Inside an insulating cap on a welding robot, this piece joins the cable's power pin to the torch neck and carries 180 A, shielding gas and wire. Zero is the cap's back face, forward positive. The cap has a 32 mm bore, 61 deep, and on its back three M4 holes on a 43 mm circle and a 4 mm dowel hole at 21.5 mm radius. Behind zero lies a metal mount with a 60 mm bore, which must stay 4 mm away. The pin, 14 mm thick with a 6 mm bore and its own O-ring at 13.5, enters from behind; its collar stops at -8 and its tip at 17. The neck, 14 mm outside, starts at 26. Access holes on one side serve M6 set screws at 6, for the pin, and at 41 and 53, for the neck, which also needs a key at 31. Seen from behind, the cap's dowel hole lies a quarter turn clockwise from the access holes, and one of the M4 holes lies opposite the dowel. A knock puts about 14 N m on the neck. 800 a year.

The piece must conduct, seal gas and hold threads that are loosened at every neck change. Brass C360 does all three and turns well.

A 52 mm flange, 8 mm thick, lies behind the cap and keeps 4 mm from the mount. Three screws and a dowel fix it there. The barrel is 31.98 mm across and 60 long, so it slides into the cap.

The neck's seat is 14.04 mm wide and 34 deep, turned in the same chucking as the outside. Over about two thirds of that depth, a 14 N m knock becomes a pair of forces of some 600 N. At the floor, an 11 mm recess, 1.6 deep, takes a 2 mm O-ring that the neck's end squeezes. From behind, a 14 mm H7 bore takes the pin, and a 6.5 mm passage joins the two for gas and wire. It leaves the neck's O-ring a ledge of 2.25 mm for its 2 mm cord and is still wider than the pin's bore. An 8.5 mm passage would leave a ledge of only 1.25 mm, so the squeeze could tip the ring into the passage and let gas out.

The pin's O-ring slides past the M6 hole at 6 on its way in, and a sharp inner edge there could cut it. That edge is rounded by 0.5 mm after tapping.

All set screws enter from one side. The 9 mm wall gives M6 a long thread and hides the screws. A reamed 4 mm hole at 31 holds the key dowel.

The model, in CadQuery:

```python
"""Torch body."""

import cadquery as cq

CLEAR = 4.5
TAP = 6
LEAD_IN = 0.5
DOWEL = 4
SLIP = 0.02
INSULATOR_T = 13
MOUNT_H = 41
NECK_START = 80
NECK_D = 14
NECK_SEAT = 34
NECK_KEY = 5
NECK_SCREWS = (15, 27)
NECK_SEAL = 11
BODY_D, BODY_FLANGE, BODY_FLANGE_T, BODY_HOLES, BODY_DOWEL = 32, 52, 8, 43, (0, -21.5)
PIN_L = 25
PIN_SCREW = 14
PASSAGE_R = 3.25

TORCH_CAP_AT = INSULATOR_T + MOUNT_H
NECK_FLOOR = NECK_START - TORCH_CAP_AT  # in cap and body
BODY_L, BODY_R, NECK_SEAT_R = NECK_FLOOR + NECK_SEAT, (BODY_D - SLIP) / 2, (NECK_D + 2 * SLIP) / 2
NECK_SCREW_HOLES, PIN_SCREW_HOLE = [(0, NECK_FLOOR + z) for z in NECK_SCREWS], (0, PIN_SCREW - BODY_FLANGE_T)
PIN_FLOOR = PIN_L + 1 - BODY_FLANGE_T

# The passage is narrow enough to leave the neck's O-ring a ledge wider than its cord
TORCH_BODY_PROFILE = [
    (NECK_D / 2 + LEAD_IN, -BODY_FLANGE_T),
    (BODY_FLANGE / 2, -BODY_FLANGE_T),
    (BODY_FLANGE / 2, 0),
    (BODY_R, 0),
    (BODY_R, BODY_L - LEAD_IN),
    (BODY_R - LEAD_IN, BODY_L),
    (NECK_SEAT_R + LEAD_IN, BODY_L),
    (NECK_SEAT_R, BODY_L - LEAD_IN),
    (NECK_SEAT_R, NECK_FLOOR),
    (NECK_SEAL / 2, NECK_FLOOR),
    (NECK_SEAL / 2, NECK_FLOOR - 1.6),
    (PASSAGE_R, NECK_FLOOR - 1.6),
    (PASSAGE_R, PIN_FLOOR),
    (NECK_D / 2, PIN_FLOOR),
    (NECK_D / 2, LEAD_IN - BODY_FLANGE_T),
]

piece = cq.Workplane("XZ").polyline(TORCH_BODY_PROFILE).close().revolve(360, (0, 0), (0, 1))

# screws and dowel through the flange
flange = cq.Workplane("XY", origin=(0, 0, -BODY_FLANGE_T))
screws = flange.polarArray(BODY_HOLES / 2, 90, 360, 3).circle(CLEAR / 2).extrude(BODY_FLANGE_T + 1)
dowel = flange.center(*BODY_DOWEL).circle(DOWEL / 2).extrude(BODY_FLANGE_T + 1)
piece = piece.cut(screws).cut(dowel)

# neck and pin screws, and key dowel, through one wall
side = cq.Workplane("YZ", origin=(-BODY_D / 2, 0, 0))
side_screws = side.pushPoints([PIN_SCREW_HOLE, *NECK_SCREW_HOLES]).circle(TAP / 2).extrude(12)
key_dowel = side.center(0, NECK_FLOOR + NECK_KEY).circle(DOWEL / 2).extrude(11)
piece = piece.cut(side_screws).cut(key_dowel)

# The pin's O-ring slides over the inner edge of the pin's screw hole
piece = piece.edges(
    cq.selectors.BoxSelector(
        (-NECK_D / 2 - 1, -4, PIN_SCREW_HOLE[1] - 4),
        (0, 4, PIN_SCREW_HOLE[1] + 4),
        boundingbox=True,
    )
).fillet(0.5)

result = piece
```
